Visitors and the operator should be able to watch the machine from its left, without being able to reach in. We want a see-through guard for the lower part of that side.

The enclosure is 1,000 deep. At its front and rear edge stands a T-slot post, 30 wide, with the slot's middle 15 in from the edge; M5 sliding nuts can sit at any height. One fixing block on the rear post also offers an M5 thread, 46 from the rear edge and 85 above the deck. A separate dark pane begins 820 above the deck. There is no post between, and none may be added.

Inside, a moving head passes 200 from the posts' outer faces. Someone may push with a hand, 100 N in the middle. The room stays between 15 and 30 °C. Four guards a year.

Clear cast acrylic, 5 thick and laser-cut, gives a clean edge without tooling. The pane is 1,000 x 814: it starts 5 above the deck and ends 1 below the dark pane.

It lies on the outside of the posts, so a push presses it against them and not off its screws. Taken as a plain strip over the 970 between slots, 100 N in the middle gives 24 N m / 3,390 mm³ = 7 N/mm². Held by the posts alone it would bow by about 75 mm, which is soft, but leaves some 125 to the moving head.

The top edge would bow too, however, while the dark pane above stays where it is. That would open a gap of some 70, through which an arm can reach the head. The enclosure's designer is therefore asked for a level T-slot rail, 30 x 30 and 940 long, between the posts behind the joint, with its middle 820 above the deck. An M8 screw through each post into the rail's tapped end holds it, so both posts need a counterbored hole at that height. This pane ends 819 above the deck and so laps the rail by 14, and the dark pane laps it by 15; a push presses both edges against it. The front guard lies on the front post's rear face, where the rail has to meet the post, so its designer is asked to notch its outer edge round the rail, 32 deep and 34 high. Only with the rail in place does this guard keep people out.

Three M5 screws per post, 350 apart, hold the upright edges, and a seventh goes into the fixing block. Acrylic grows more than the metal behind it, by roughly 0.05 mm per degree over this width. The holes are therefore 6.6, with 0.8 of play round each screw, under wide washers. The corners are rounded to 3.

The part in FreeCAD (millimetres):

```python
"""Left guard, drawn lying flat: x runs from its rear edge to the front, y up from its lower edge, which is 5 above the deck, and z outward from the posts."""

import FreeCAD as App
import Part
from FreeCAD import Vector

SHEET_CLEAR = 6.6  # for M5, with room for the pane to grow
DEPTH, DECK = 1000, 900
PROFILE = 30
EDGE = PROFILE / 2
GUARD_T = 5
GUARD_LOW = DECK + 5
SHADE_LOW = 1720
GUARD = (DEPTH, SHADE_LOW - GUARD_LOW - 1), (60, 410, 760)  # size, and the heights of the screws
PANE_BLOCK_HOLE = 16
PANE_BLOCKS = [(PROFILE, 1, (80,))]  # across the pane: the post's side face, the way that it looks, and the blocks' heights


def pad(size, radius, z):
    """A rounded rectangle between two heights."""
    box = Part.makeBox(size[0], size[1], z[1] - z[0], Vector(0, 0, z[0]))
    corners = [e for e in box.Edges if e.BoundBox.ZLength > (z[1] - z[0]) / 2]
    return box.makeFillet(radius, corners)


def guard_screws():
    (width, _), heights = GUARD
    return [(x, y) for x in (EDGE, width - EDGE) for y in heights]


def guard_holes():
    return guard_screws() + [(x + side * PANE_BLOCK_HOLE, y) for x, side, heights in PANE_BLOCKS for y in heights]


width, height = GUARD[0]
pane = pad((width, height), 3, (0, GUARD_T))
pane = pane.cut([Part.makeCylinder(SHEET_CLEAR / 2, GUARD_T + 2, Vector(x, y, -1)) for x, y in guard_holes()])

result = pane
Part.show(result)
```
